Inside each rubber roller of a robot's wheel we need a bearing. The rubber is 29 mm long and 8 mm across at its ends, and it will be moulded on this part.

The part turns on a fixed stainless tube, 3.0 mm in diameter, clamped between two aluminium tabs whose faces are 30.8 mm apart. It carries 12 N across the axis and up to 10 N along it, either way, at up to 1,300 rpm. Nobody will oil it, and floor dust gets in. The rubber must never rub on the tabs, and loose washers are unwelcome, because the rollers are fitted by hand. A year's need is 32,000.

A brass tube can run dry on stainless steel when the load is light, and 12 N on 3 x 30.2 mm is 0.13 MPa on average. Its wear in floor dust is to be tested. The bore is 3.1 mm, which leaves 0.1 mm of play for dust and for easy fitting. The outside is 4 mm, so the rubber keeps 2 mm of thickness at its ends.

The thrust needs a face at each end. The tube's own ends are rolled over into rims 5.5 mm across and 0.6 mm thick. They do the work of washers, keep the rubber off the tabs and hold it along the tube. Over the rims the core is 30.2 mm long, so it has 0.6 mm of end play between the tabs.

The drawn tube is nickel plated in long lengths with its ends plugged, so that the bore stays bare brass, because nickel can gall on dry stainless steel. The blank is then sawn from it and lightly tumbled. The rims are rolled only after moulding, so that the blank goes into the mould as a plain tube.

The model, in CadQuery:

```python
"""Roller core."""

import cadquery as cq

ROLLER_L = 29
FLANGE_D, FLANGE_T = 5.5, 0.6  # the core's ends are rolled over after moulding, and take the roller's thrust
CORE_D, CORE_BORE, CORE_L = 4, 3.1, ROLLER_L + 2 * FLANGE_T

core = cq.Workplane("XY").circle(CORE_D / 2).extrude(CORE_L / 2, both=True)
for z in (-CORE_L / 2, ROLLER_L / 2):
    core = core.union(cq.Workplane("XY", origin=(0, 0, z)).circle(FLANGE_D / 2).extrude(FLANGE_T))
core = core.cut(cq.Workplane("XY").circle(CORE_BORE / 2).extrude(CORE_L, both=True))

result = core
```
